Design the pawl of a small winding ratchet. It lets the key wind a spring, then locks the ratchet to the main wheel, on which the pawl is pivoted.

Coordinates are from the ratchet's axis, with the locking tooth's radial face on the x axis.

- **Ratchet:** 12 saw teeth, 1 mm thick, tip radius 4, root radius 3.2. The locking face pushes towards +y; the next tooth's tip is 30° further round.
- **Pivot:** a 1.92 mm pin at (4, 5), with 1.15 mm between wheel and pin head.
- **Return spring:** a 0.4 mm leaf that pushes towards −x at y 1.5. It is set to bear on a face at about x 4.4.

The worst torque is 200 N mm, when someone forces the key backwards. The pawl clicks over 12 teeth a turn in every winding, with only a little oil. One per toy, 2,000 a year.

The pawl must stay engaged without relying on its spring. Its tip meets the tooth between x 3.4 and 4, inside the pivot's x of 4, so the push swings it further in.

The force at mid-contact is 200 / 3.7 = 54 N. The body is narrowest, 0.85 mm, where it is cut back to clear the next tooth's tip by 0.1 mm. With the load 0.28 mm off centre there, the stress is about 190 MPa.

It is laser-cut from 1 mm C45 and hardened to 45 HRC against wear from the passing teeth. The thickness matches the ratchet and leaves 0.15 mm of play under the pin's head.

The bore is drilled to 2 mm in an eye of 1.7 mm radius. The back is straight at x 4.4, where the leaf bears. The tip's inner corner is blunted, so it does not dig into the tooth's root.

The part in build123d (millimetres):

```python
"""Click. It is drawn about the ratchet's axis, with its tip against the tooth on +x; the tooth pushes inside the pivot, and so draws it in."""

from build123d import *

LAP = 0.05  # clearance from the ratchet's root; its tips get twice as much
RATCHET_T = 1
RATCHET_TEETH = 12
RATCHET_R = 4
RATCHET_ROOT_R = 3.2
CLICK_AT, CLICK_EYE_R, CLICK_BORE, CLICK_BACK, CLICK_BLUNT, CLICK_GAP = Vector(RATCHET_R, 5), 1.7, 2, 4.4, 0.2, 0.03


def polar(r, angle):
    return Vector(r, 0).rotate(Axis.Z, angle)


with BuildPart() as click:
    with BuildSketch():
        Polygon((RATCHET_ROOT_R + LAP, CLICK_BLUNT), (RATCHET_ROOT_R + CLICK_BLUNT, CLICK_GAP), (CLICK_BACK, CLICK_GAP), (CLICK_BACK, 2.5), (CLICK_AT.X + 1.2, CLICK_AT.Y - 1), CLICK_AT,
                (RATCHET_ROOT_R, 3.8), polar(RATCHET_R + 2 * LAP, 360 / RATCHET_TEETH), align=None)
        with Locations(CLICK_AT):
            Circle(CLICK_EYE_R)
            Circle(CLICK_BORE / 2, mode=Mode.SUBTRACT)
    extrude(amount=RATCHET_T)

result = click.part
```
